- A mower's floating body stands on posts. Each front post ends in a plunger that rises when someone lifts the body. This part guides the plunger, stops it after 10 mm and closes its pocket.
- Datum: the post's axis; z from the chassis face round the pocket.
- Pocket: 26 mm across at its mouth, 27 deep. Holes for 2.9 mm screws at 21 mm either side.
- Plunger: a foot 24.7 mm across with its upper face at z -24 at rest; a stem tapering from 17.2 mm there to 16.6 at z 7.
- Return spring: stands on the foot, 22.2 mm inside, 24.6 outside, 22 long when fitted.
- Rubber boot: its bead is 26.6 mm inside and 2 high, and must stay on.
- Load: 75 N upward on the stop.
- Rain and dirt outside the boot. 40,000 a year.

The plunger needs a long guide, but the pocket is already full of spring. I run a sleeve down inside the spring: 21.8 mm outside at its root, with walls of about 2 mm. It guides the stem over 17 mm with 0.3 mm of room all round at rest and 0.2 when lifted, for draft and swelling.

The sleeve ends at z -14, 10 mm above the resting foot, so its end is the stop. There 75 N spreads over about 119 mm², or 0.6 MPa. A ring that enters the pocket by 2 mm centres the cap and seats the spring at its fitted length.

Above the 3 mm flange stands a collar with a groove 28 mm across. The boot's bead stretches 5% to sit in it, under a 30.4 mm lip. Groove and lip need two slides in the tool, which 40,000 a year pay for. Glass-filled polyamide keeps the guide's size and takes the knocks at the stop.

The model, in CadQuery:

```python
"""Lift cap. The origin is the centre of the ball on top of the post, 64 above the chassis face; z up."""

import math
import cadquery as cq

SMALL_SCREW = (2.9, 2.3, 3.2, 6.2)


def tan(degrees):
    return math.tan(math.radians(degrees))


def spun(profile):
    """A profile of (radius, z) turned about z."""
    return cq.Workplane("XZ").polyline(profile).close().revolve(360, (0, 0, 0), (0, 1, 0))


def peg(d, z0, z1, draft=1):
    """Diameter d holds at z0 and narrows by the draft toward z1."""
    return spun([(0, z0), (d / 2, z0), (d / 2 - abs(z1 - z0) * tan(draft), z1), (0, z1)])


POST_HEIGHT = 64
POST_SCREW = 21
LIFT_POCKET = 27
LIFT = 10
POST_WIRE, POST_TURNS, COIL_TOP = 2.5, 10, -29.5  # the spring that stands on top of the plunger, not the return spring; it is close-wound, so its wire is its pitch
COIL = (COIL_TOP - (POST_TURNS + 1) * POST_WIRE, COIL_TOP)
PLUNGER_FOOT = -POST_HEIGHT - LIFT_POCKET
CAP_PILOT = 2
COLLAR_R, COLLAR_LIP, COLLAR_GROOVE = 14, 15.2, (3 - POST_HEIGHT, 5.2 - POST_HEIGHT)  # a cap's groove for the boot's bead: radii of its root and lip, z of its flanks


def post_flange():
    """The flange, pilot and lipped boot collar."""
    seat, lip = -POST_HEIGHT, COLLAR_GROOVE[1]
    end = POST_SCREW + 5
    outline = (
        cq.Sketch()
        .polygon([(5, -end), (20, -7), (20, 7), (5, end), (-5, end), (-20, 7), (-20, -7), (-5, -end), (5, -end)])
        .vertices("<X or >X")
        .fillet(16)
        .reset()
        .vertices("<Y or >Y")
        .fillet(3)
        .reset()
    )
    flange = cq.Workplane("XY", origin=(0, 0, seat)).placeSketch(outline).extrude(3, taper=1)
    collar = spun([(11.6, seat + 2), (COLLAR_R, seat + 2), (COLLAR_R, lip), (COLLAR_LIP, lip + 0.1), (COLLAR_LIP, lip + 0.7), (COLLAR_R - 0.6, seat + 7), (11.9, seat + 7)])
    pilot = spun([(10.5, seat + 1), (10.6, seat - CAP_PILOT), (12.5, seat - CAP_PILOT), (12.85, seat - 1.4), (12.85, seat + 1)])
    screws = (
        cq.Workplane("XY", origin=(0, 0, seat - 1))
        .pushPoints([(0, POST_SCREW), (0, -POST_SCREW)])
        .circle(SMALL_SCREW[2] / 2)
        .extrude(5)
    )
    return flange.union(collar).union(pilot).cut(screws)


def make_lift_cap():
    stop = PLUNGER_FOOT + 3 + LIFT
    return (
        post_flange()
        .union(peg(21.8, -POST_HEIGHT + 1, stop, 0.6))
        .cut(peg(17.6, stop, COIL[0], 0.55))
    )


result = make_lift_cap()
```
